The outer end of a meter's rear hairspring needs a fixed point that also brings in the coil's current, 1.1 mA. The point must be insulated from the metal frame and adjustable round the pivot axis until a nut clamps it.

Datum: pivot axis, z 0 on the face of a nylon collar that the piece rests on, z positive away from the coil. The collar's sleeve is 3 mm in diameter; a nylon washer of 7 mm and the nut go on top. The spring's outer end lies at 3.6 mm radius, between z -3.2 and -3.5, and is soldered on. Its pull is under 1 mN. The frame's bridge lies between, 4.4 mm wide.

A thin insulated lead is soldered on as well. Later a ring of 15.2 mm bore is slid over the whole piece. 100,000 a year.

Brass of 0.3 mm solders easily and is ample for a pull under 1 mN, so this is a job for a progressive die.

An eye of 5.4 mm with a 3.1 mm bore turns on the nylon sleeve and is clamped between nylon faces, which keeps it off the frame.

A leg 1.2 mm wide bends down past the side of the bridge. Its inner face stands at 3.6 mm radius, just where the spring ends, and 1.4 mm clear of the bridge. It reaches z -3.7, so the spring's full width lies against it with 0.2 mm to spare for solder.

Opposite the leg a tag 2 mm wide takes the lead through a 0.8 mm hole at 6 mm radius. The tag ends at 7 mm, so the ring's 7.6 mm bore radius passes it by 0.6 mm. Keeping tag and leg on opposite sides also separates the two soldered joints.

The part in CadQuery (millimetres):

```python
"""Rear anchor."""

import cadquery as cq

SPRING_Z = 8.1
SPRING_R = 3.6
BRIDGE_Z = 9.1
BRIDGE_T = 1.8
FRAME_PAD = 0.2
STRIP_T = 0.3
EYE_D = 5.4
LEG_W = 1.2
TAG_R = 6
TAG_EYE = 0.8
COLLAR_D = 3
COLLAR_T = 0.5
ANCHOR_BORE = COLLAR_D + 0.1
PAD_TOP = BRIDGE_Z + BRIDGE_T + FRAME_PAD
LEVER_DROP = PAD_TOP - SPRING_Z + 0.2
ANCHOR_DROP = LEVER_DROP + COLLAR_T


def bent(start, reach, drop, t, width):
    """A strip that runs out along y and turns down, bent at an inner radius of one thickness."""
    return (
        cq.Workplane("YZ")
        .moveTo(start, 0)
        .lineTo(reach - t, 0)
        .tangentArcPoint((t, -t))
        .lineTo(reach, -drop)
        .lineTo(reach + t, -drop)
        .lineTo(reach + t, -t)
        .tangentArcPoint((-2 * t, 2 * t))
        .lineTo(start, t)
        .close()
        .extrude(width / 2, both=True)
    )


def anchor_plate(bore, tag_angle, t):
    """The flat of a spring anchor, without its leg: an eye and a solder tag."""
    tag = (
        cq.Workplane("XY")
        .center(TAG_R / 2, 0)
        .slot2D(TAG_R + 2, 2)
        .extrude(t)
    )
    holes = (
        cq.Workplane("XY")
        .circle(bore / 2)
        .moveTo(TAG_R, 0)
        .circle(TAG_EYE / 2)
        .extrude(t)
    )
    return (
        cq.Workplane("XY")
        .circle(EYE_D / 2)
        .extrude(t)
        .union(tag)
        .cut(holes)
        .rotate((0, 0, 0), (0, 0, 1), tag_angle)
    )


drop = ANCHOR_DROP

t = STRIP_T
plate = anchor_plate(ANCHOR_BORE, 270, t)
leg = bent(EYE_D / 2 - 0.5, SPRING_R, drop, t, LEG_W)

result = plate.union(leg)
```
